A small combat robot needs an adapter between each gearmotor shaft and a bought wheel with a hexagonal bore.

Positions run outward from the gearbox face:
- Shaft: 4 mm in diameter, ending at 14 mm, with a flat 0.5 mm deep from 6 to 14 mm.
- A fixed plate ends at 3 mm and must not be touched.
- Wheel core: hexagon bore 19.2 mm across flats, from 5.2 to 18.3 mm. Both ends of the core are recessed, 30.5 mm across. The tyre's outer face is at 21.9 mm.
- Keep everything within 25 mm.

Torque reaches 0.196 N m at stall, in both directions. Landings put up to 310 N across the tyre. The wheel must come off in a minute or two between fights, without disturbing the shaft joint. Every gram counts. We build 400 a year.

The wheel must come off without loosening the shaft, so the two joints are separate. An M3 set screw grips the middle of the shaft's flat, at 10 mm. It lies below the hexagon's face, and the fitted wheel shuts it in. A snap ring in a groove 17.9 mm across and 1.2 mm wide holds the wheel.

The hexagon is 19.05 mm across flats and 13.2 mm long, 0.1 mm more than the core, so the ring doesn't clamp it. A collar of 23.5 mm stops it on the inside and runs 0.7 mm clear of the fixed plate.

I turn the hub from 6061-T6 and mill the flats. Steel would weigh nearly three times as much. Five 4.5 mm holes from the inner end lighten it further. The set screw takes the sixth place. The holes leave 1.45 mm round the shaft's bore and 1 mm under the ring groove's diameter, and they end before reaching it.

The model, in CadQuery:

```python
"""Wheel hub. Collar on z = 0, 3.7 mm out from the gearbox face; z runs outward, set screw along +x.

WHEEL_Y, HUB_Y and GEARBOX_Y are measured from the robot's middle.
"""

import math
import cadquery as cq

LEAD_IN = 0.4
SET_SCREW_D = 3
SHAFT_D = 4
SHAFT_L = 14
SHAFT_FLAT_L = 8
CUP_END = 3
CUP_GAP = 0.7
WHEEL_W = 20.3
WHEEL_Y = 92.5
CORE_RECESS = 3.6
CORE_WEB = WHEEL_W - 2 * CORE_RECESS
HUB_AF = 19.05
HUB_CORNERS = 21.6
HUB_COLLAR_D, HUB_COLLAR_L = 23.5, 1.5
HUB_HOLE, HUB_HOLE_DEPTH, HUB_HOLE_R, HUB_HOLE_ANGLES = 4.5, 13.5, 5.7, (60, 120, 180, 240, 300)  # they lighten it
HUB_END_D, HUB_END_L, HUB_GROOVE_D, HUB_GROOVE_W = 19, 2.4, 17.9, 1.2  # groove for a 3/4 in snap ring
HUB_HEX_END = HUB_COLLAR_L + CORE_WEB + 0.1
HUB_L = HUB_HEX_END + HUB_GROOVE_W + HUB_END_L
HUB_Y = WHEEL_Y - CORE_WEB / 2 - HUB_COLLAR_L
GEARBOX_Y = HUB_Y - CUP_GAP - CUP_END  # its face; the shaft reaches past the wheel's middle
HUB_SCREW_Z = GEARBOX_Y + SHAFT_L - SHAFT_FLAT_L / 2 - HUB_Y  # on the middle of the shaft's flat, shut in by the wheel


def turned(outline):
    """A solid of revolution about z from (radius, z) corners."""
    return cq.Workplane("XZ").polyline(outline).close().revolve(360, (0, 0), (0, 1))


def drilled(d, depth, point=140):
    """A blind hole below z = 0 that ends in the drill's point."""
    return turned([(0, 0), (d / 2, 0), (d / 2, -depth), (0, -depth - d / 2 / math.tan(math.radians(point / 2)))])


groove_end = HUB_HEX_END + HUB_GROOVE_W
hub = turned([
    (SHAFT_D / 2 + LEAD_IN, 0), (HUB_COLLAR_D / 2, 0), (HUB_COLLAR_D / 2, HUB_COLLAR_L),
    (HUB_CORNERS / 2, HUB_COLLAR_L), (HUB_CORNERS / 2, HUB_HEX_END - 2 * LEAD_IN), (HUB_CORNERS / 2 - 2 * LEAD_IN, HUB_HEX_END),
    (HUB_GROOVE_D / 2, HUB_HEX_END), (HUB_GROOVE_D / 2, groove_end), (HUB_END_D / 2, groove_end),
    (HUB_END_D / 2, HUB_L - LEAD_IN), (HUB_END_D / 2 - LEAD_IN, HUB_L), (SHAFT_D / 2, HUB_L), (SHAFT_D / 2, LEAD_IN),
])

around_hex = (
    cq.Workplane("XY", origin=(0, 0, HUB_COLLAR_L))
    .transformed(rotate=(0, 0, 30))
    .circle(HUB_COLLAR_D)
    .polygon(6, HUB_AF / math.cos(math.radians(30)))
    .extrude(HUB_HEX_END - HUB_COLLAR_L)
)
set_screw = cq.Workplane("YZ", origin=(0, 0, HUB_SCREW_Z)).circle(SET_SCREW_D / 2).extrude(HUB_COLLAR_D)
hub = hub.cut(around_hex).cut(set_screw)

hole = drilled(HUB_HOLE, HUB_HOLE_DEPTH).rotate((0, 0, 0), (1, 0, 0), 180).translate((HUB_HOLE_R, 0, 0))
for angle in HUB_HOLE_ANGLES:
    hub = hub.cut(hole.rotate((0, 0, 0), (0, 0, 1), angle))

result = hub
```
